Side by side on an instrument's deck stand two small pump modules, 38.5 mm apart between centres. This part is the visible middle of a module and encloses its inner frame. Two end frames, 36.5 x 75 mm outside, stand 74 mm apart. Two channels join them, 31.3 mm wide and 69 mm high over both.

Lengths are from the middle, forward positive. Below, M4 screws hold the module to the deck at -19, 7 mm either side of the centreline, and a 7 mm screw head locates it at +25. They are reached from above. On top, an M4 screw at +11.5 holds a tray with glass bottles, about 4 N a module. Splashes are likely. The yearly need is 1,000.

The case has the same section along its whole length, so it is a closed aluminium 6063 extrusion, sawn to length. Its outside repeats the end frames' 36.5 x 75 mm, so the module looks like one body and leaves 2 mm to its neighbour.

The inside is 32.1 x 69.8 mm. It slides over the channels with 0.4 mm on each side and 0.8 mm in height, which absorbs the spread of an extrusion. At 73.2 mm it is 0.8 mm shorter than the space between the frames, so it never holds them apart.

Walls and floor are 2.2 mm thick, the roof 3 mm. The floor has two 4.5 mm screw holes and a 7.3 mm hole that drops over the locating head. Two 8 mm holes in the roof let the driver through, and a 4.5 mm hole takes the tray's screw. The tray lies on the roof and covers the driver's holes, which keeps splashes out of them. All are drilled in a jig, and powder coating protects against splashes.

CAD program (FreeCAD, mm):

```python
"""Pump case. The origin is its middle; x is its width, y its height and z points forward, so FRONT drills down here and BACK drills up.
PUMP_BOLT's second value, TRAY_BOLT_Y and PUMP_PILOT_Y are counted backward from the middle."""

import FreeCAD as App
import Part
from FreeCAD import Vector

PUMP_W = 36.5
PUMP_H = 75
PUMP_CORNER = 3
PUMP_SLEEVE_L = 74
CASE_WALL, CASE_ROOF, CASE_SEAM = 2.2, 3, 0.4  # the case slides over the channels with 0.4 of play each way; the tray's screw draws the upper one to its roof
CASE_L, CHANNEL_Y = PUMP_SLEEVE_L - 2 * CASE_SEAM, PUMP_H / 2 - CASE_ROOF
PUMP_BOLT = (7, 19)
TRAY_BOLT_Y = -11.5
PUMP_PILOT_Y = -25
PILOT_HOLE = 7.3
DRIVER_HOLE = 8
FRONT = Vector(0, -1, 0)
BACK = Vector(0, 1, 0)
SIDES = (-1, 1)
CLEAR = {2.5: 2.9, 3: 3.4, 4: 4.5}


def rounded_box(x, y_min, y_max, r):
    """A box of the case's length, x to either side of the middle, with its long edges rounded."""
    box = Part.makeBox(2 * x, y_max - y_min, CASE_L, Vector(-x, y_min, -CASE_L / 2))
    return box.makeFillet(r, [e for e in box.Edges if e.BoundBox.ZLength > CASE_L / 2])


def drilled(at, along, d, depth):
    """A hole, as the cylinder to cut."""
    return Part.makeCylinder(d / 2, depth, Vector(*at), along)


def clear(at, along, m, depth):
    return drilled(at, along, CLEAR[m], depth)


MODULE_BOLTS = [(s * PUMP_BOLT[0], -PUMP_BOLT[1]) for s in SIDES]  # behind the motor; the driver comes through the top
SLEEVE_HOLES = [*[clear((x, -PUMP_H / 2, z), BACK, 4, CASE_WALL) for x, z in MODULE_BOLTS], drilled((0, -PUMP_H / 2, -PUMP_PILOT_Y), BACK, PILOT_HOLE, CASE_WALL),
                *[drilled((x, PUMP_H / 2, z), FRONT, DRIVER_HOLE, CASE_ROOF) for x, z in MODULE_BOLTS], clear((0, PUMP_H / 2, -TRAY_BOLT_Y), FRONT, 4, CASE_ROOF)]
CASE_ROOM = rounded_box(PUMP_W / 2 - CASE_WALL, CASE_WALL - PUMP_H / 2, CHANNEL_Y, 1)

p = rounded_box(PUMP_W / 2, -PUMP_H / 2, PUMP_H / 2, PUMP_CORNER)
p = p.cut(CASE_ROOM)
p = p.cut(SLEEVE_HOLES)

result = p.removeSplitter()
Part.show(result)
```
